- One of two plates that hang an air cylinder under a valve flange and guide the rollers between them. 1,200 a year.
- Datum: the flange's face and the drive's axis. The plate's inner face is 35 mm from the axis.
- Flange: M8 threads 58 mm from the axis, 23 mm either side of centre; 6 mm dowel between them.
- Cylinder: M5 threads 140 mm down, 4 mm dowels 148.5 mm down, 28 mm either side of centre.
- Rollers: 22 mm across, reaching 11.9 mm into the plate with their end buttons. The upper one must stop with its centre 18 mm down; the lower one starts at 139 mm.
- They run between two hardened rails, 9.7 x 8 x 131 mm, set 22.05 mm apart. Two M3 screws, 33.5 and 123.5 mm down, hold each rail to the plate.
- Load when shut: 4.49 kN sideways at 18 mm, 3.34 kN the opposite way at 72 mm.
- A wiring box screws to one plate only, with two M3 screws 53.3 mm down, 18 mm either side of centre. A cable clip takes one more M3 screw in that plate, 145 mm down and 18 mm to one side.
- Width at most 70 mm. The whole drive may weigh 10 kg.

The two roller forces tip the plate on its foot with 3.34 x 72 - 4.49 x 18 = 160 N·m. The foot therefore uses the full 70 mm width. Its far M8 screw stands 58 mm from the tipping edge and takes about 2.8 kN.

The hardened rails take the rolling contact, so the plate behind them can be aluminium. In 7075 it weighs about 0.32 kg; steel would add 0.6 kg to each.

A pocket 8 mm deep holds both rails, and its solid side walls, 14 mm thick, take the push. Between the rails the track goes down to 12 mm, which leaves 0.1 mm beyond the buttons and a 3 mm floor.

The track's closed front end is the stop for the lift. Track, foot face and dowel holes are milled in one set-up, so both plates stop their rollers together. One shape serves both sides: the second plate is turned half round, and its threads for the wiring box and the cable clip stay empty.

The part in OpenSCAD (millimetres):

```openscad
// Side plate. X runs outward from its inner face, 35 mm from the drive's axis; Y runs across its width.
// Z = 0 is the flange's face, and the plate hangs toward -Z. Names that end in _X are places along Z.

$fn = 96;

THICK = 70;  // flange, frame and cylinder alike
FIT = 0.05;
RUN = 0.03;
CORE_3 = 2.5;
CLEAR_5 = 5.5;
CLEAR_8 = 9;
CHIP_ROOM = 2.5;  // the drill goes deeper than tap and reamer
REAM_ROOM = 1;
REAM_STOCK = 0.2;
LIFT = 55;
AXLE_X = -139;
PLATE_T = 7;
LIP = 1;
BELLOWS_SHUT = 20;
BELLOWS_L = BELLOWS_SHUT + LIFT;
COLLAR_X = -PLATE_T - LIP - BELLOWS_L;
PIVOT_X = COLLAR_X + BELLOWS_SHUT / 2;  // upper roller's centre before the lift; LIFT brings it to -18
ROLLER_D = 22;
FRAME_GAP = 70;
SIDE_L = 153;
SIDE_T = 15;
FOOT_W = 31;
FOOT_T = 14.5;
HEEL_L = 25;
HEEL = 0.6;
FOOT_SCREWS = [58, 23];
FOOT_PIN_D = 6;
TRACK_W = ROLLER_D + 1;
TRACK_DEPTH = 12;
TRACK_TO = PIVOT_X + LIFT - (TRACK_W - ROLLER_D) / 2;
RAIL_L = 131;
RAIL_W = 9.7;
RAIL_T = 8;
RAIL_R = 5;
RAIL_PITCH = 90;
RAIL_X = (AXLE_X + PIVOT_X + LIFT) / 2;
RAIL_AT = (ROLLER_D + FIT + RAIL_W) / 2;
RAIL_SCREWS = [for (n = [1, -1], s = [1, -1]) [RAIL_X + n * RAIL_PITCH / 2, s * RAIL_AT]];
SIDE_SCREW_X = -140;
DOWEL_X = -148.5;
RIB_AT = 28;
SIDE_CBORE = [9.5, 5.5];  // diameter, depth
DOWEL_D = 4;
DOWEL_HOLE = 7;
M3_THREAD = 6;
BOX_X = -128;
BOX_L = 140;
TAB_SCREW = 4.7;
BOX_SCREWS = [BOX_L / 2 + TAB_SCREW, 18];
CLIP_X = -145;
EPS = 0.01;

// A side face, turned from +X about Z; its second coordinate is Z.
module side(angle, distance) {
    rotate([0, 0, angle])
        translate([distance, 0, 0])
            rotate([90, 0, 90])
                children();
}

module holes(d, depth, points = [[0, 0]]) {
    for (p = points)
        translate([p[0], p[1], -depth])
            cylinder(d = d, h = depth + EPS);
}

module tapped(d, core, depth, points = [[0, 0]]) {
    holes(d, depth, points);
    holes(core, depth + CHIP_ROOM, points);
}

module reamed(d, depth, points) {
    holes(d, depth, points);
    holes(d - REAM_STOCK, depth + REAM_ROOM, points);
}

module body() {
    rotate([90, 0, 0])
        linear_extrude(THICK, center = true)
            polygon([
                [0, 0], [0, -SIDE_L], [SIDE_T, -SIDE_L], [SIDE_T, -HEEL_L],
                [SIDE_T + HEEL, -HEEL_L], [SIDE_T + HEEL, -FOOT_T],
                [FOOT_W, -FOOT_T], [FOOT_W, 0]
            ]);
}

// its front end stops the lift
module track() {
    side(0, -EPS)
        linear_extrude(TRACK_DEPTH + EPS)
            hull()
                for (x = [AXLE_X, TRACK_TO])
                    translate([0, x])
                        circle(d = TRACK_W);
}

// its walls back the rails
module rail_pocket() {
    side(0, -EPS)
        linear_extrude(RAIL_T + EPS)
            translate([0, RAIL_X])
                offset(r = RAIL_R)
                    square([2 * RAIL_AT + RAIL_W - 2 * RAIL_R, RAIL_L], center = true);
}

difference() {
    body();
    track();
    rail_pocket();
    side(0, SIDE_T)
        holes(3, SIDE_T + EPS, [for (p = RAIL_SCREWS) [p[1], p[0]]]);
    holes(FOOT_PIN_D + RUN, FOOT_T + EPS, [[FOOT_SCREWS[0] - FRAME_GAP / 2, 0]]);
    for (s = [1, -1]) {
        holes(CLEAR_8, FOOT_T + EPS, [[FOOT_SCREWS[0] - FRAME_GAP / 2, s * FOOT_SCREWS[1]]]);
        side(0, SIDE_T) {
            holes(CLEAR_5, SIDE_T + EPS, [[s * RIB_AT, SIDE_SCREW_X]]);
            holes(SIDE_CBORE[0], SIDE_CBORE[1], [[s * RIB_AT, SIDE_SCREW_X]]);
        }
        side(180, 0)
            reamed(DOWEL_D + RUN, DOWEL_HOLE, [[s * RIB_AT, DOWEL_X]]);
        side(0, SIDE_T)
            tapped(3, CORE_3, M3_THREAD, [[s * BOX_SCREWS[1], BOX_X + BOX_SCREWS[0]]]);
    }
    side(0, SIDE_T)
        tapped(3, CORE_3, M3_THREAD, [[BOX_SCREWS[1], CLIP_X]]);
}
```
